- Turns the ball of a 1 inch water shutoff from a handle, through 90° and with up to 10 N m.
- Distances run outward along the stem's axis from the ball's centre.
- Ball: 40 mm, with a slot 6.1 mm wide whose floor is at 16.4 mm.
- Valve body: a room of 15.6 mm diameter up to a flat shoulder at 22.3 mm, then a ramp from 13.2 mm diameter down to a 12 mm bore that is clear from 23.3 to 26.8 mm. A packing and gland follow, up to 39.6 mm.
- Handle: 3 mm steel, its underside at 40 mm, held by an M10 lock nut up to 11.4 mm high. Its hole is 10.2 mm round, with two flats 7.1 mm apart that lie parallel to the sides of the ball's slot.
- It must not leak at 12.1 bar, nor fly out if the handle and gland are off.
- It can enter from inside, through a 42 mm room.
- Lead under 0.25 %; water to 82 °C.
- 20,000 a year.

Turned lead-free phosphor bronze bar gives the fine finish that the seal needs. Flats and tongue are milled.

A 15 mm collar on the inner end is wider than the bore, so the stem goes in from inside and cannot blow out. At 12.1 bar the push is only 1.21 × π × 6² = 137 N. The tongue is cut across the whole collar: 6.0 mm thick in the 6.1 mm slot, which leaves the ball free to float along it.

A 9.5 × 1.5 O-ring sits in a groove from 23.6 to 25.6 mm, inside the clear bore, squeezed 21 %.

At 40 mm the shank steps down to M10, and the nut clamps the handle on that shoulder. Two flats, 7 mm apart, drive it. Counting only the 7 mm round between them, 10 N m twists the stem to 148 MPa. Bearing on the flats is about 260 MPa if the nut's clamping is ignored, so that joint needs a test.

CAD program (CadQuery, mm):

```python
"""Stem."""

import cadquery as cq

STEM_M = (10, 1.5)
BALL_R = 20
BALL_SLOT = 6.1
BALL_SLOT_Z = 16.4
STEM_BORE = 12
COLLAR_D = 15
COLLAR_Z = 22.3
STEM_SEAL_Z = 24.6
FLATS = 7
HANDLE_Z = 40
STEM_Z = 55

TONGUE_Z = BALL_R + 0.2

# Collar against blowout and the groove for an O-ring of 1.5 cord
r, root = STEM_BORE / 2 - 0.03, STEM_BORE / 2 - 1.18
STEM = [
    (0, BALL_SLOT_Z + 0.4),
    (COLLAR_D / 2, BALL_SLOT_Z + 0.4),
    (COLLAR_D / 2, COLLAR_Z),
    (r, COLLAR_Z),
    (r, STEM_SEAL_Z - 1),
    (root, STEM_SEAL_Z - 1),
    (root, STEM_SEAL_Z + 1),
    (r, STEM_SEAL_Z + 1),
    (r, HANDLE_Z - 0.3),
    (r - 0.3, HANDLE_Z),
    (STEM_M[0] / 2, HANDLE_Z),
    (STEM_M[0] / 2, STEM_Z - 1),
    (STEM_M[0] / 2 - 1, STEM_Z),
    (0, STEM_Z),
]

stem = cq.Workplane("XZ").polyline(STEM).close().revolve(360, (0, 0), (0, 1))

# The tongue runs right across the collar
stem = stem.cut(
    cq.Workplane("XY", origin=(0, 0, TONGUE_Z))
    .rarray(BALL_SLOT - 0.1 + 10, 1, 2, 1)
    .rect(10, 20)
    .extrude(-10)
)

stem = stem.cut(
    cq.Workplane("XY", origin=(0, 0, HANDLE_Z))
    .rarray(FLATS + 5, 1, 2, 1)
    .rect(5, 20)
    .extrude(20)
)

result = stem
```
